- Tells an inductive switch that a robot's arm is fully raised. It rides on the arm; the switch stays put.
- Fixing: two M4 threads in the arm's flat side, one 16 mm above the other, 24 mm in front of the arm's rear edge.
- Switch: its sensing face looks forward and lies 2 mm behind that rear edge. It is 30 mm high and 17 mm wide, centred 21 mm out from the arm's side and level with the middle of the two threads.
- It detects steel up to 5 mm away.
- The arm drops straight down at up to 3 m/s, so nothing may touch.
- Two per robot: 400 a year.

The switch's 5 mm range holds for steel, so the flag is 2 mm sheet steel, laser-cut and bent once into an angle.

One leg, 30 mm long, lies on the arm's side under two M4 screws. The other stands out 29 mm and covers the switch's face to within half a millimetre of its outer edge. It stands 3 mm from that face: inside the 5 mm range, with room for play in the guides. At 30 mm high the flag matches the switch, so the signal is lost soon after the arm starts down.

The holes are plain 4.5 mm clearance holes. Powder coating protects the sheet and hardly changes the gap.

CAD program (FreeCAD, mm):

```python
"""Arm flag.

x runs forward, and the arm's rear edge is at x = 31; y = 0 is the arm's middle, and the flag lies on its side at y = -21; z = 0 is midway between the two threads.
FRONT here means -y, straight out from that side.
"""

import math
import FreeCAD as App
import Part
from FreeCAD import Vector

CLEARANCE = {3: 3.4, 4: 4.5, 5: 5.5, 6: 6.6, 8: 9, 10: 11, 12: 13.5}
GUIDE_BLOCK_H = 24
SWITCH = (30, 17, 25)
STAGE_X = 27
FLAG_X, FLAG_W, FLAG_T, FLAG_SCREWS = (32, 62), 50, 2, (-8, 8)
SLIDE_WEB = (STAGE_X + GUIDE_BLOCK_H, STAGE_X + GUIDE_BLOCK_H + 8)
SLIDE_W = 21
SLIDE_SCREW_X = sum(SLIDE_WEB) / 2
FRONT = Vector(0, -1, 0)


def make_arm_flag():
    z = -SWITCH[0] / 2
    x0, x1 = FLAG_X
    inner = FLAG_T  # inside bend radius
    outer = inner + FLAG_T
    cx, cy = x0 + outer, -SLIDE_W - outer  # centre of the bend
    c = math.sqrt(0.5)

    # L-shaped section of the bent sheet
    a = Vector(x1, -SLIDE_W, z)
    b = Vector(cx, -SLIDE_W, z)
    b_mid = Vector(cx - outer * c, cy + outer * c, z)
    d = Vector(x0, cy, z)
    e = Vector(x0, -FLAG_W, z)
    f = Vector(x0 + FLAG_T, -FLAG_W, z)
    g = Vector(x0 + FLAG_T, cy, z)
    g_mid = Vector(cx - inner * c, cy + inner * c, z)
    h = Vector(cx, -SLIDE_W - FLAG_T, z)
    i = Vector(x1, -SLIDE_W - FLAG_T, z)
    section = Part.Wire([
        Part.LineSegment(a, b).toShape(),
        Part.Arc(b, b_mid, d).toShape(),
        Part.LineSegment(d, e).toShape(),
        Part.LineSegment(e, f).toShape(),
        Part.LineSegment(f, g).toShape(),
        Part.Arc(g, g_mid, h).toShape(),
        Part.LineSegment(h, i).toShape(),
        Part.LineSegment(i, a).toShape(),
    ])
    flag = Part.Face(section).extrude(Vector(0, 0, SWITCH[0]))

    # screw holes, cut right through the sheet
    for screw_z in FLAG_SCREWS:
        start = Vector(SLIDE_SCREW_X, -SLIDE_W + 1, screw_z)
        flag = flag.cut(Part.makeCylinder(CLEARANCE[4] / 2, FLAG_T + 2, start, FRONT))
    return flag


result = make_arm_flag()
Part.show(result)
```
